- Front air inlet of a chiller. Users take it off without tools to vacuum the condenser, with a pull of at most 30 N.
- Datum: middle of the opening, upper face of its sill, front face of the cabinet.
- Opening: 175.4 mm wide, 378 mm high above the sill.
- Sill: two slots 15.1 mm wide and 3.4 mm deep, 55 mm either side of the middle, centred 10.4 mm back. The grille stands here, tilts forward by up to 13° and lifts out.
- Two magnets of 9 N each: faces 1.21 mm back, 65 mm either side, 368.5 mm up.
- A separate finger recess joins the back: mouth 135 × 22 mm, lower edge 336.5 mm up.
- Air: about 200 m³/h (estimate) at room temperature, with dust. Fingers must not pass.
- The front should lie flush with the cabinet.
- 1,500 needed each year.

Two magnets and two standing tabs hold the grille, so it needs no catch. The magnets need a ferrous sheet: 1.21 mm DC01 steel, turret punched, bent and powder coated. Its thickness also sets the top of the front flush when the back meets the magnets.

The grille pivots 2.4 mm above the sill. The magnets then act at 366 mm and fingers at the recess's upper edge at 356 mm, so the pull is 18 × 366 / 356 = 19 N.

The tabs are 14 mm wide and drop 6 mm. They have 1.1 mm of play front and back in the sill slots, which lets them tilt. This play also leaves the foot of the grille up to 1.1 mm out of flush, which misses the brief. The sill slots must be 2.2 mm deep instead of 3.4 mm. The play is then (2.2 - 1.2) / 2 = 0.5 mm, a usual step between painted sheets. The grille still tilts by about 7°, which brings its top 377 × sin 7° = 46 mm forward, far enough to lift it out.

There are 184 slots of 3.6 × 33.5 mm, too narrow for a finger and all made with one tool. Their area is 184 × 118 = 21,700 mm², so air enters at 0.056 / 0.0217 = 2.6 m/s. The webs between columns are 3.6 mm wide, and 8 mm flanges on all four sides stiffen the slotted sheet.

CAD program (build123d, mm):

```python
"""Grille."""

from build123d import *

UP = (0, 0, 1)
CUT = Mode.SUBTRACT
SHEET = 1.21
GRILLE_W = 174
GRILLE_H = 377
GRILLE_D = 8
SLOT, SLOT_PITCH, SLOT_COUNT, SLOT_Z, SLOT_SHIFT = (3.6, 33.5), (7.2, 38.5), (23, 8), 161, 5
PULL_W = 135
PULL_H = 22
PULL_Z = 336.5
TAB_X = 55
TAB_Y = 11
TAB_W = 14
TAB_DROP = 6


def folded(plane, outline, span, t=SHEET, radius=None):
    """Sheet bent along its outer corners, which run anticlockwise in the plane; span is its reach across the plane."""
    across, outer, radius = Vector(*map(abs, plane.z_dir)), [Vector(corner) for corner in outline], radius or 2 * t
    inward = [Vector(UP).cross(b - a).normalized() * t for a, b in zip(outer, outer[1:])]
    inner = [corner + before + after for corner, before, after in zip(outer, [Vector(), *inward], [*inward, Vector()])]
    with BuildPart() as part:
        with BuildSketch(Plane(across * span[0], plane.x_dir, plane.z_dir)) as section:
            Polygon(*outer, *inner[::-1], align=None)
            for corners, r in ((outer, radius), (inner, radius - t)):
                fillet([v for v in section.vertices() if Vector(v) in corners[1:-1]], r)
        extrude(amount=span[1] - span[0], dir=across)
    return part.part


half, notch = GRILLE_W / 2, 2 * SHEET
with BuildPart() as part:
    add(folded(Plane.XY, [(-half, GRILLE_D), (-half, 0), (half, 0), (half, GRILLE_D)], (notch, GRILLE_H - notch)))
    add(folded(Plane.YZ, [(GRILLE_D, GRILLE_H), (0, GRILLE_H), (0, 0), (GRILLE_D, 0)], (notch - half, half - notch)))
    for x in (-TAB_X, TAB_X):  # tabs that stand in the sill
        add(folded(Plane.YZ, [(TAB_Y, -TAB_DROP), (TAB_Y, SHEET), (GRILLE_D / 2, SHEET)], (x - TAB_W / 2, x + TAB_W / 2)))
    with BuildSketch(Plane.XZ):
        for shift, columns in ((0, SLOT_COUNT[0] // 2 + 1), (SLOT_SHIFT, SLOT_COUNT[0] // 2)):
            with Locations((0, SLOT_Z + shift)), GridLocations(2 * SLOT_PITCH[0], SLOT_PITCH[1], columns, SLOT_COUNT[1]):
                SlotOverall(SLOT[1], SLOT[0], rotation=90)
        with Locations((0, PULL_Z + PULL_H / 2)):
            Rectangle(PULL_W, PULL_H)
    extrude(amount=-SHEET, mode=CUT)

result = part.part
```
